Design the pinion that drives a welding robot's column. Measure from the motor's flange face along the shaft. The shaft is 19 mm across and 45 long, with a shoulder at 6, a 6 mm key and an M6 thread in its end. The mating gear has 80 hardened teeth, module 1.5, 20°, from 32 to 46, at a centre distance of 78. Its teeth are already thinned by 0.075 mm. Run-out and centre error may add up to 0.2 mm, and the pair must never bind, yet extra play spoils the robot's accuracy. The pinion goes in through a 46 mm hole. Peak torque is 11.3 N m, with constant reversals, in grease. A 3 mm washer, 26 across, goes under the end screw. Number a year: 300.

A centre distance of 78 with 80 teeth of module 1.5 leaves 24 teeth: a 36 mm pitch circle and 39 over the tips, which passes the 46 hole.

Constant reversals at a tooth force of 11.3/0.018 ≈ 630 N ask for hard flanks on a tough core, so it is 16MnCr5, hobbed and case-hardened. The bore is ground afterwards, true to the teeth. The teeth themselves stay as hardened. An error of 0.2 mm closes the mesh by 0.2 × 2 tan 20° = 0.146 mm, so thinning this gear by 0.075 as well is just enough.

The teeth are 16 wide, from 29.5 to 45.5. Behind them a 31 mm hub, smaller than the 32.25 root circle, lets the hob run out and reaches back to the shaft's shoulder. The end stands 0.5 proud of the shaft, so the washer clamps the pinion and not the shaft. At the keyway's corners 2.8 mm of the hub remain.

CAD program (FreeCAD, mm):

```python
"""J1 pinion."""

import math
import FreeCAD as App
import Part
from FreeCAD import Vector

KEYWAY = {2: (1.2, 1), 4: (2.5, 1.8), 6: (3.5, 2.8)}  # DIN 6885: depth in the shaft and in the hub

# AC servo: the flange face is z = 0, the shaft points up
SERVO_PILOT_H = 5
SERVO_SHAFT = 19
SERVO_SHAFT_L = 45
SERVO_KEY = 6
SERVO_SHOULDER = math.ceil(SERVO_PILOT_H) + 1

MODULE = 1.5
PINION_Z = 24
BACKLASH = 0.075  # on each gear: together 0.1 module, which leaves 0.2 for run-out after hardening and error of the centres
PINION_HUB_D = 31
PINION_W = 16
PINION_START, PINION_END = SERVO_SHOULDER, SERVO_SHAFT_L + 0.5


def turned(profile):
    """Revolves a profile of (radius, height) about z."""
    points = [Vector(r, 0, z) for r, z in profile]
    face = Part.Face(Part.makePolygon(points + points[:1]))
    return face.revolve(Vector(0, 0, 0), Vector(0, 0, 1), 360)


def gear_outline(z, teeth):
    """Involute teeth of 20 degrees, one of them on x."""
    pitch_r = MODULE * teeth / 2
    base, root, tip = pitch_r * math.cos(math.radians(20)), pitch_r - 1.25 * MODULE, pitch_r + MODULE
    involute = lambda r: math.sqrt(max((r / base) ** 2 - 1, 0)) - math.acos(min(base / r, 1))
    half = lambda r: (math.pi * MODULE / 2 - BACKLASH) / (2 * pitch_r) + involute(pitch_r) - involute(r)
    point = lambda r, a: Vector(r * math.cos(a), r * math.sin(a), z)
    radii = [root + (tip - root) * k / 4 for k in range(5)]

    def spline(points):
        curve = Part.BSplineCurve()
        curve.interpolate(points)
        return curve.toShape()

    def arc(r, a0, a1):
        return Part.Arc(point(r, a0), point(r, (a0 + a1) / 2), point(r, a1)).toShape()

    edges = []
    for a in (k * math.tau / teeth for k in range(teeth)):
        edges.append(spline([point(r, a - half(r)) for r in radii]))
        edges.append(arc(tip, a - half(tip), a + half(tip)))
        edges.append(spline([point(r, a + half(r)) for r in radii[::-1]]))
        edges.append(arc(root, a + half(root), a + math.tau / teeth - half(root)))
    return Part.Face(Part.Wire(edges))


def hub_keyway(z0, z1):
    depth = SERVO_SHAFT / 2 + KEYWAY[SERVO_KEY][1]
    return Part.makeBox(depth, SERVO_KEY, z1 - z0, Vector(0, -SERVO_KEY / 2, z0))


def pinion_profiles():
    """In the motor's coordinates: outside and inside, from the hub's end on."""
    hub, tip, r, z = PINION_HUB_D / 2, MODULE * (PINION_Z / 2 + 1), SERVO_SHAFT / 2, PINION_END - PINION_W
    return ([(hub - 0.5, PINION_START), (hub, PINION_START + 0.5), (hub, z), (tip, z), (tip, PINION_END)], [(r + 0.5, PINION_START), (r, PINION_START + 0.5), (r, PINION_END)])


pinion = gear_outline(PINION_START, PINION_Z).extrude(Vector(0, 0, PINION_END - PINION_START))
outside, inside = pinion_profiles()
pinion = pinion.common(turned(outside[:3] + [(r + 1, z) for r, z in outside[3:]] + inside[::-1]))
pinion = pinion.cut(hub_keyway(0, PINION_END))

result = pinion.removeSplitter()
Part.show(result)
```
